Ground bars of 10 to 40 mm roll down a rack and collect at its front. Five equal rails carry them. Datum: the front beam's centreline and top face.

- Three beams, each 60 mm wide, support the rail at 0, 350 and 615 mm. It is welded to them.
- Acetal strips, 10 mm thick and 30 mm wide, lie on it in two lengths of 447 mm, each held by two M5 screws 360 mm apart.
- Lifting fingers bring the bars. At 847 mm their tips sink to 76 mm above the beams; the bars' undersides come in at up to 94 mm. The bars must stay on the strips and roll forward unaided.
- The fingers pass 22 mm from the rail's middle plane.
- The front end must stop the bars through a rubber pad 60 mm high. A 30 kg bar may strike it with 1.5 kN.
- The five rails share 7,400 N.
- Yearly need: 200.

One laser-cut plate can be track, slope and stop together. It is 20 mm S235, which welds to the beams, takes M5 threads in its edge and stays 12 mm clear of the fingers.

The track starts 13 mm high and climbs 4 degrees over 895 mm. At 847 mm the strip's top is 81 mm above the beams, above the sunken fingertips and below the arriving bars. The low end cannot be much lower: at the first screw the plate is 16 mm high, and the M5 core hole is 14.4 mm deep.

At the front an upright 30 mm thick rises to 85 mm, behind the pad. A knock of 1.5 kN, 30 mm above the track, gives 15 MPa there.

The rail runs 265 mm past the last beam. A whole 30 kg bar near its tip gives about 6 MPa, because the wedge is 57 mm high at that beam.

The part in FreeCAD (millimetres):

```python
"""Rack rail. A wedge with the bar stop at its low end. The origin lies over the front beam, level with its top face; x runs to the rear, y up."""

import math
import FreeCAD as App
import Part
from FreeCAD import Vector

PITCH = {3: 0.5, 4: 0.7, 5: 0.8, 6: 1, 8: 1.25, 10: 1.5, 12: 1.75, 14: 2}  # ISO metric coarse threads


def tan(degrees):
    return math.tan(math.radians(degrees))


def cos(degrees):
    return math.cos(math.radians(degrees))


def sin(degrees):
    return math.sin(math.radians(degrees))


RACK_RAIL_T, RACK_RAIL_L, RACK_RAIL_LOW, RACK_SLOPE = 20, 895, 13, 4
STOP_L = 30
STOP_H = 85
STRIP_L = 447
STRIP_SCREWS = (-180, 180)
STRIPS = [2 + STRIP_L / 2 + k * (STRIP_L + 1) for k in range(2)]  # two lengths on each rail, with a gap to expand


def drill(shape, points, d, depth, way):
    """Holes from the points along way, in the shape."""
    for p in points:
        shape = shape.cut(Part.makeCylinder(d / 2, depth, p, way))
    return shape


def tap(shape, points, m, depth, way):
    """Blind threads, with the core hole three pitches deeper."""
    shape = drill(shape, points, m, depth, way)
    return drill(shape, points, m - PITCH[m], depth + 3 * PITCH[m], way)


def strip_screw_places():
    return [Vector(STOP_L / 2, RACK_RAIL_LOW, 0) + Vector(cos(RACK_SLOPE), sin(RACK_SLOPE), 0) * (middle + s) for middle in STRIPS for s in STRIP_SCREWS]


half, far = STOP_L / 2, STOP_L / 2 + RACK_RAIL_L
outline = [(-half, 0), (far, 0), (far, RACK_RAIL_LOW + RACK_RAIL_L * tan(RACK_SLOPE)), (half, RACK_RAIL_LOW), (half, STOP_H), (-half, STOP_H)]
points = [Vector(x, y, -RACK_RAIL_T / 2) for x, y in outline]
rail = Part.Face(Part.makePolygon(points + points[:1])).extrude(Vector(0, 0, RACK_RAIL_T))
rail = tap(rail, strip_screw_places(), 5, 12, Vector(sin(RACK_SLOPE), -cos(RACK_SLOPE), 0))

result = rail
Part.show(result)
```
